Four of these hold a gripper's removable foam plate to its lid. Heights are from the face that the stud stands on, a 12 mm washer on the plate.

- From below, an M4 screw reaches 11 mm into the stud.
- The lid's stop face is at 49.9 mm. It has a 7 mm hole through 4 mm of aluminium.
- Above the lid come a 2 mm washer and a hand knob with an M6 thread, tightened to 2 N m.
- On the way up the stud passes a 13 mm bore whose mouth is flared to 16 mm. It must find its way by hand.
- Pull in service: about 520 N.
- It must be possible to tighten the M4 screw while the stud stands on the plate.
- Weekly use in dust, without plating that wears off. 400 a year.

It is turned from stainless 303, which cuts well and needs no coating. A 12 mm shank, 49.9 mm long, ends in a shoulder that meets the lid, so the knob cannot over-squeeze what lies between. At 2 N m the knob pulls with about 1.7 kN, well over the 520 N of service.

The M6 tip is 13 mm long: 4 mm for the lid, 2 mm for the washer and 7 mm in the knob.

The shoulder has a 1.5 mm chamfer. If the tip leans against the bore, the stud is 3.5 mm off centre and the shoulder's flat reaches 8 mm from the axis, just the flare's radius. The flat left on the lid is 25 mm², loaded with at most 68 MPa.

The foot is tapped M4, 14 mm deep. A 3 mm hexagon socket in the tip holds the stud against its screw. It lies above the section that carries the full pull.

CAD program (CadQuery, mm):

```python
"""Stud."""

import math
import cadquery as cq

FOAM_T = 20
CARRIER_T = 4
FILTER_GAP = 2.9
VALVE_PLATE_T, VALVE_GAP, SEAT_PLATE_T = 8, 2, 2
CHAMBER_H = 30
STUD_D, STUD_TIP, STUD_TIP_L, TIP_LEAD = 12, 6, 13, 1
STUD_LEAD = 1.5  # on the shoulder, to match the flare of the bore's mouth: wherever a tip has entered, the shank follows
STUD_THREAD = 14
STUD_KEY, STUD_SOCKET, STUD_PILOT, STUD_PILOT_DEPTH = 3, 3.5, 3.1, 4.5  # a socket in the tip holds the stud against its screw
SHIM_T = 1
SLEEVE_SEAT_DEPTH = 6
PITCH = {3: 0.5, 4: 0.7, 5: 0.8, 6: 1}
CORE = {3: 2.5, 4: 3.3, 5: 4.2, 6: 5}
DRILL_POINT = 118
BREAK = 0.5  # chamfer round the foot
CARRIER_TOP = FOAM_T + CARRIER_T
FLOOR_Z = CARRIER_TOP + FILTER_GAP
FLOOR_T = VALVE_PLATE_T + VALVE_GAP + SEAT_PLATE_T
CHAMBER_Z = FLOOR_Z + FLOOR_T
LID_Z = CHAMBER_Z + CHAMBER_H
STUD_L = LID_Z + SLEEVE_SEAT_DEPTH - CARRIER_TOP - SHIM_T


def drill_depth(size, thread):
    return thread + 3 * PITCH[size]


def drill_point(diameter):
    return diameter / 2 / math.tan(math.radians(DRILL_POINT / 2))


def blind_hole(diameter, depth):
    return (
        cq.Workplane("XZ")
        .polyline([(0, 0), (diameter / 2, 0), (diameter / 2, -depth), (0, -depth - drill_point(diameter))])
        .close()
        .revolve(360, (0, 0), (0, 1))
    )


def blind_thread(size, thread):
    """Tapped hole down from the origin, with the core drilled three pitches deeper."""
    return (
        cq.Workplane("XY")
        .circle(size / 2)
        .extrude(-thread)
        .union(blind_hole(CORE[size], drill_depth(size, thread)))
    )


def hexagon(across_flats, z):
    return cq.Workplane("XY", origin=(0, 0, z)).polygon(6, across_flats / math.cos(math.radians(30)))


stud = (
    cq.Workplane("XY")
    .circle(STUD_D / 2)
    .extrude(STUD_L)
    .faces(">Z")
    .edges()
    .chamfer(STUD_LEAD)
    .faces("<Z")
    .edges()
    .chamfer(BREAK)
)
stud = (
    stud.union(cq.Workplane("XY").circle(STUD_TIP / 2).extrude(STUD_L + STUD_TIP_L))
    .faces(">Z")
    .edges()
    .chamfer(TIP_LEAD)
)

result = (
    stud.cut(blind_hole(STUD_PILOT, STUD_PILOT_DEPTH).translate((0, 0, STUD_L + STUD_TIP_L)))
    .cut(hexagon(STUD_KEY, STUD_L + STUD_TIP_L).extrude(-STUD_SOCKET))
    .cut(blind_thread(4, STUD_THREAD).rotate((0, 0, 0), (1, 0, 0), 180))
)
```
